Design the side wall of a bag gripper. It joins the top plate to a horizontal wing outside, and guides one sliding jaw inside. The same piece should serve left and right, turned half round.

Datum: x from the gripper's middle along the wall, heights from the wrist pivots.
- Top plate's underside at −94, with M5 clearance holes at x = ±45, ±85 and 4 mm dowels at ±65, 7.5 mm from the wall's inner face.
- Wing: 10 mm thick, centre at −108, M5 threads in its edge at x = 0, ±76. It enters the wall by 2 mm.
- Ball rail inside: 15 mm wide, 92 long, centre at (−43.5, −131), M5 threads 60 apart, 8 deep. It enters by 3 mm and brings up to 30 N m.
- Cylinder bracket inside: 10 mm thick, centre x = 15.5, M5 threads at −120 and −133, also 3 mm in.
- Air cylinder outside, under the wing: 2 mm from the wall, between x = ±22, so no screw head may stand out there.
- Free space down to −147; air fittings pass under the wall below that.
- 120 a year.

The wall has to locate three neighbours squarely, so each gets a milled groove and its screws only clamp. It is 6061, 192 × 48 × 15 mm.

Outside, a groove 2 mm deep and 10.1 high takes the wing. Inside, a 3 mm groove 10.1 wide takes the bracket. The rail's pocket is 15.05 mm wide, so its sides, and not two screws, keep the rail straight under the jaw's moment. The pocket is 101 mm long for a 92 mm rail: the extra 4.5 mm at each end holds the cutter's corner radius.

The thickness follows from the rail screws. With 5.5 mm for a sunk head and 3 mm for the pocket, 15 mm leaves 6.5 mm to clamp. An M5 × 12 then gets 5.5 mm of the rail's thread.

The top edge has four M5 threads and two 4 mm dowel holes, placed symmetrically, so the piece fits either side.

CAD program (build123d, mm):

```python
"""Upright. x runs along the gripper's depth, y is the height from the wrist pivots, z = 0 the inner face, which takes one jaw's rail and the other's cylinder bracket."""

from build123d import *

PITCH = {3: 0.5, 4: 0.7, 5: 0.8, 6: 1, 8: 1.25, 10: 1.5, 12: 1.75, 16: 2}
CORE = {3: 2.5, 4: 3.3, 5: 4.2, 6: 5, 8: 6.8, 10: 8.5, 12: 10.2}
CLEAR = {3: 3.4, 4: 4.5, 5: 5.5, 6: 6.6, 8: 9, 10: 11, 12: 13.5}
COUNTERBORE = {3: (6.5, 3.5), 4: (8, 4.5), 5: (10, 5.5), 6: (11, 6.5)}
REAM_STOCK = 0.2
TOOL_FACE = -82
GRIP_HALF = 96
TOP_T = 12
UPRIGHT_T = 15
UPRIGHT_BOTTOM = -142
WING_TOP, WING_T, WING_GROOVE = -103, 10, 2
UPRIGHT_SCREWS = (-85, -45, 45, 85)
UPRIGHT_DOWELS = (-65, 65)
WING_SCREWS = (-76, 0, 76)
SMALL_DOWEL_DEEP = 5.5
SMALL_THREAD = 12
BRACKET_Y = 10.5
BRACKET_T = 10
BRACKET_SCREWS = (-120, -133)
RAIL_Z = -131
RAIL_START = -2.5
RAIL_L = 92
RAIL_PITCH = 60
RAIL_W = 15
RAIL_PLAY = 0.05
RAIL_POCKET_R = 4.5
INNER_GROOVE = 3
TOP_BOTTOM = TOOL_FACE - TOP_T
RAIL_Y = RAIL_START + RAIL_L / 2
RAIL_SCREWS = (-RAIL_PITCH / 2, RAIL_PITCH / 2)
UP, DOWN = (Align.CENTER, Align.CENTER, Align.MIN), (Align.CENTER, Align.CENTER, Align.MAX)


def mouths(points, normal=(0, 0, 1)):
    """Places on a face, with z out of the material."""
    return Locations(*[Plane(origin=p, z_dir=normal).location for p in points])


def level(points, z):
    return [(x, y, z) for x, y in points]


def drilled(d, deep):
    Cylinder(d / 2, deep, align=DOWN, mode=Mode.SUBTRACT)


def tapped(d, deep):
    """A blind thread, with its core drilled three pitches deeper."""
    drilled(d, deep)
    drilled(CORE[d], deep + 3 * PITCH[d])


def reamed(d, deep):
    """A blind dowel hole, drilled a little deeper than the reamer goes."""
    drilled(d, deep)
    drilled(d - REAM_STOCK, deep + 0.6)


def counterbored(d, through):
    drilled(CLEAR[d], through)
    drilled(*COUNTERBORE[d])


UPRIGHT_WING_HOLES = [(y, WING_TOP - WING_T / 2) for y in WING_SCREWS]
UPRIGHT_BRACKET_HOLES, UPRIGHT_RAIL_HOLES = [(BRACKET_Y + BRACKET_T / 2, z) for z in BRACKET_SCREWS], [(y - RAIL_Y, RAIL_Z) for y in RAIL_SCREWS]
GROOVE_W = WING_T + 0.1
BRACKET_GROOVE_W = BRACKET_T + 0.1

with BuildPart() as upright:
    with Locations((0, (TOP_BOTTOM + UPRIGHT_BOTTOM) / 2, 0)):
        Box(2 * GRIP_HALF, TOP_BOTTOM - UPRIGHT_BOTTOM, UPRIGHT_T, align=UP)
    with Locations((0, WING_TOP - WING_T / 2, UPRIGHT_T)):
        Box(2 * GRIP_HALF, GROOVE_W, WING_GROOVE, align=DOWN, mode=Mode.SUBTRACT)
    with BuildSketch():
        with Locations((-RAIL_Y, RAIL_Z)):
            RectangleRounded(RAIL_L + 2 * RAIL_POCKET_R, RAIL_W + RAIL_PLAY, RAIL_POCKET_R)
        with Locations((BRACKET_Y + BRACKET_T / 2, (TOP_BOTTOM + UPRIGHT_BOTTOM) / 2)):
            Rectangle(BRACKET_GROOVE_W, TOP_BOTTOM - UPRIGHT_BOTTOM)
    extrude(amount=INNER_GROOVE, mode=Mode.SUBTRACT)
    with mouths(level(UPRIGHT_WING_HOLES, UPRIGHT_T)):
        drilled(CLEAR[5], UPRIGHT_T)
    with mouths(level(UPRIGHT_BRACKET_HOLES + UPRIGHT_RAIL_HOLES, UPRIGHT_T)):
        counterbored(5, UPRIGHT_T)
    with mouths([(x, TOP_BOTTOM, UPRIGHT_T / 2) for x in UPRIGHT_SCREWS], (0, 1, 0)):
        tapped(5, SMALL_THREAD)
    with mouths([(x, TOP_BOTTOM, UPRIGHT_T / 2) for x in UPRIGHT_DOWELS], (0, 1, 0)):
        reamed(4, SMALL_DOWEL_DEEP)

result = upright.part
```
